Background: a fan's rear wire guard is clamped to the front of the motor cover by one large nut, which the buyer turns by hand. Distances count forward from the cover's front face.

- The cover has a hollow boss, 16 mm long, with a right-hand round thread: 32 mm over the crests, 0.8 deep, pitch 3, three turns from 4.5 mm on.
- The guard's centre plate, 0.8 mm sheet, lies on the face around the boss.
- On a 36 mm radius the plate has 8 mm cooling holes that must stay open, and 4 mm holes for the cover's 3.5 mm pegs, which stand 2.5 mm above the face.
- The impeller's hub turns 28 mm in front of the face.
- When the fan is carried, its 35 N hang from this guard.
- 200,000 a year.

The nut needs a broad foot for the thin plate, but the cooling holes begin at 32 mm radius. A flange 58 mm across and 2.5 thick stops at 29 mm and leaves holes and pegs free.

Above it a 38 mm body rises to 15 mm. On the 0.8 mm plate that ends just inside the boss's length and stays 12 mm from the hub. Six upright wings, 2.4 mm thick, let fingers turn it without a tool.

The thread matches the boss with 0.15 mm of play. It is coarse and round for the mould's sake: its crests, at 15.35 mm radius, must pass a core that measures up to 16.24 mm with its draft. That is a stretch of 0.89 / 15.35 = 5.8 %, which warm PP takes as it is pushed off the core. So the tool needs no unscrewing gear, and the part no machining.

The model, in CadQuery:

```python
"""Guard nut. Heights count from its foot, which lies on the plate, 0.8 mm in front of the cover's face."""

from math import radians, tan
import cadquery as cq

PITCH, THREAD_FOOT, THREAD_PLAY, FLANK = 3, 1.9, 0.15, 30  # of the moulded threads
BOSS_D = 32
BOSS_DEPTH = 0.8
BOSS_L = 16
BOSS_PLAIN = 4.5
BOSS_TURNS = 3
PLATE_T = 0.8
GUARD_NUT_D = 58


def post(d, height, draft):
    """A round post or hole, d across at its foot, which narrows upward by its draft."""
    return cq.Workplane("XY").circle(d / 2).extrude(height, taper=draft)


def ridge(d, depth, start, turns):
    """The moulded right-hand round thread of a nut, which bears from below on a thread d across its crest that begins above the height start."""
    slope = tan(radians(FLANK))
    foot = d / 2 + THREAD_PLAY
    z = start + 0.4 * PITCH - (THREAD_FOOT - (depth + THREAD_PLAY) * slope + 0.01)
    tip, root = depth - 0.2, -0.3
    tip_half = THREAD_FOOT / 2 - tip * slope
    root_half = THREAD_FOOT / 2 - root * slope
    path = cq.Wire.makeHelix(PITCH, turns * PITCH, foot, cq.Vector(0, 0, z))
    return (
        cq.Workplane("XZ")
        .moveTo(foot - tip, z - tip_half)
        .threePointArc((foot - depth, z), (foot - tip, z + tip_half))
        .lineTo(foot - root, z + root_half)
        .lineTo(foot - root, z - root_half)
        .close()
        .sweep(path, isFrenet=True)
    )


def winged_nut(boss, flange, height):
    """The body of a hand nut, without its hole."""
    wings = (
        cq.Workplane("XY")
        .polarArray((boss + flange) / 4 - 1.5, 0, 360, 6)
        .slot2D((flange - boss) / 2 + 2, 2.4)
        .extrude(height - 2, taper=1)
    )
    return (
        cq.Workplane("XY")
        .circle(flange / 2)
        .extrude(2.5)
        .union(post(boss, height, 1))
        .union(wings)
    )


nut = (
    winged_nut(BOSS_D + 6, GUARD_NUT_D, BOSS_L - 1)
    .cut(post(BOSS_D + 2 * THREAD_PLAY + 0.3, BOSS_L - 1, 0.7))
    .union(ridge(BOSS_D, BOSS_DEPTH, BOSS_PLAIN - PLATE_T, BOSS_TURNS))
)

result = nut
```
